- Closes the rear bearing bore of a router spindle, so that wires and solder crumbs stay away from the turning shaft.
- It lies on a fixed steel ring, 42 mm outside and 28 mm inside. The shaft's end turns inside that bore, 1 mm below the face that the cover lies on.
- Tapped M3 holes in the ring, on a 17.5 mm radius: 90, 210 and 330 degrees for the cover, 150 degrees for an earth lug that sits on top of the cover.
- A braided bundle of motor leads comes out of a 4.5 mm hole on the same radius at 270 degrees, and must not chafe.
- The cap round it has a 42.2 mm bore.
- No load beyond its screws. Indoors, dry.
- 3,000 a year.

This is a flat plate with holes, so it is laser cut from 1.5 mm DC01 and needs no tool of its own. Tumbling takes the burrs off the edge near the leads, and zinc plating stops rust while still conducting under the earth lug.

The disc is 41.6 mm across, which leaves 0.3 mm all round in the cap. It has no hole in the middle, since the shaft ends below it. Four 3.4 mm holes match the ring's threads, with 1.6 mm of metal left outside them.

For the leads I cut a notch open to the rim, not a closed hole, so the cover can be slid in round leads that are already in place. At 5.5 mm wide it stands 0.5 mm clear of the 4.5 mm hole on each side. Its inner end lies 14.75 mm from the centre, so the 28 mm bearing bore stays covered.

CAD program (FreeCAD, mm):

```python
"""Rear cover."""

from math import cos, radians, sin
import FreeCAD as App
import Part
from FreeCAD import Vector

COVER_D, COVER_T = 41.6, 1.5
LEAD_D, LEAD_NOTCH, LEAD_ANGLE, EARTH_ANGLE = 4.5, 5.5, 270, 150
COVER_SCREW_R, COVER_SCREW_ANGLES = 17.5, (90, 210, 330)
M3_CLEAR = 3.4


def polar(r, angle, z=0):
    return Vector(r * cos(radians(angle)), r * sin(radians(angle)), z)


cover = Part.makeCylinder(COVER_D / 2, COVER_T)
holes = [
    Part.makeCylinder(M3_CLEAR / 2, COVER_T, polar(COVER_SCREW_R, angle))
    for angle in (*COVER_SCREW_ANGLES, EARTH_ANGLE)
]

# notch for the leads, drawn along +x and open at the rim
r = LEAD_NOTCH / 2
inner, outer = COVER_SCREW_R, COVER_SCREW_R + LEAD_D
arc = Part.Arc(Vector(inner, r, 0), Vector(inner - r, 0, 0), Vector(inner, -r, 0)).toShape()
sides = Part.makePolygon([
    Vector(inner, -r, 0),
    Vector(outer, -r, 0),
    Vector(outer, r, 0),
    Vector(inner, r, 0),
])
notch = Part.Face(Part.Wire([arc] + sides.Edges)).extrude(Vector(0, 0, COVER_T))
notch.rotate(Vector(0, 0, 0), Vector(0, 0, 1), LEAD_ANGLE)

cover = cover.cut(holes + [notch]).removeSplitter()

result = cover
Part.show(result)
```
